Lower half of the gearbox that turns a robot vacuum's side brush. Heights are above the floor in mm; distances run from the brush's axis toward the motor.

- Chassis floor: 12 to 14.5 high, with holes 12.3 across at 0 and 5.3 across at 14.2.
- Posts 4.8 across at -18.5 and 47.5, with tops at 26.2. A lid is screwed to them and carries the motor.
- Gears from 16.4 up: tip radius 12.1 at 0, 11.9 at 14.2, 2.9 at 28.2.
- Brush shaft: 3.97 journal in a sintered bush 4 x 8 x 4. A felt washer, 12 x 1, lies on the brush at 10.2.
- The middle gear turns on a 2 x 14 pin that ends at 13.
- Torque at the brush: 0.025 N m, 0.1 when jammed.
- Hair and dust below, grease inside.
- One pattern serves left and right: 60,000 a year.

Since the lid is screwed to posts at 26.2 mm, the case can be exactly that high and be clamped between lid and chassis. It needs no ears or screws of its own, and passes between the posts.

It is a moulded ABS tray, 28.6 mm wide, with a 1.7 mm floor and walls. The largest gear clears the wall by 0.5 mm.

The bush sits as low as it can, close to the brush's side load: its boss goes down through the chassis to 11.2 mm, where its end bears on the felt. A 1 mm lip stops the bush and leaves only a 6 mm opening for hair.

A second, 5 mm boss fills the other hole and keeps the case from turning. It also gives the gear's pin 3.2 mm of pressed depth, nearly twice what the floor alone offers. At a jam the pin takes 0.1 / (0.0118 x cos 20°) = 9.0 N from the output gear, whose teeth press at 20 degrees.

The model, in CadQuery:

```python
"""Side case."""

import cadquery as cq

THICK = 2.5
THIN = 1.7
DRAFT = 1
SMALL_COVE = 0.7
PRESS = 0.99  # a plastic seat is this much of the pin that is pressed into it
LEAD_IN = 0.3
PIN = 2
BUSH, BUSH_LENGTH = 8, 4  # sintered bush 4 x 8 x 4
TOP = 68
SHELL = 56
BELLY = TOP - SHELL
FLOOR = BELLY + THICK
SIDE_STAGES = [(0.4, 12, 58), (0.4, 12, 59)]
SIDE_CASE_R = 14.3
SIDE_FLOOR = 16.2
SIDE_RIM = 26.2
FELT = (12, 1)
SIDE_PIN_Z, SIDE_PIN_BOSS = 13, 5
HUB_HIGH = 10.2


def level(z):
    return cq.Workplane("XY", origin=(0, 0, z))


def centres(stage):
    module, pinion, wheel = stage
    return module * (pinion + wheel) / 2


SIDE_PIN = (centres(SIDE_STAGES[1]), 0)
SIDE_MOTOR = (SIDE_PIN[0] + centres(SIDE_STAGES[0]), 0)


def pegs(spots, d, z0, z1):
    """Round bosses, d across at z0, that narrow by their draft toward z1."""
    return level(z0).pushPoints(spots).circle(d / 2).extrude(z1 - z0, taper=DRAFT)


def seats(part, spots, d, mouth, end):
    """Straight holes for pins, shafts and bushes, with a lead-in at their mouth."""
    return (
        part.copyWorkplane(level(mouth))
        .pushPoints(spots)
        .cskHole(d, d + 2 * LEAD_IN, 90, depth=mouth - end)
    )


def side_band(z, inset=0):
    """The outline of the band laid round the hub and the motor."""
    r = SIDE_CASE_R - inset
    return level(z).center(SIDE_MOTOR[0] / 2, 0).slot2D(SIDE_MOTOR[0] + 2 * r, 2 * r)


cavity = (
    side_band(SIDE_FLOOR, THIN)
    .extrude(SIDE_RIM - SIDE_FLOOR, taper=-DRAFT)
    .faces("<Z")
    .edges()
    .fillet(SMALL_COVE)
)

case = (
    side_band(FLOOR)
    .extrude(SIDE_FLOOR - FLOOR)
    .union(side_band(SIDE_FLOOR).extrude(SIDE_RIM - SIDE_FLOOR, taper=DRAFT))
    .cut(cavity)
    .union(pegs([(0, 0)], FELT[0], FLOOR, HUB_HIGH + FELT[1]))
    .union(pegs([SIDE_PIN], SIDE_PIN_BOSS, FLOOR, BELLY))
)
case = seats(case, [(0, 0)], BUSH * PRESS, SIDE_FLOOR, SIDE_FLOOR - BUSH_LENGTH)
case = case.copyWorkplane(level(SIDE_FLOOR)).pushPoints([(0, 0)]).hole(BUSH - 2)
case = seats(case, [SIDE_PIN], PIN * PRESS, SIDE_FLOOR, SIDE_PIN_Z)

result = case
```
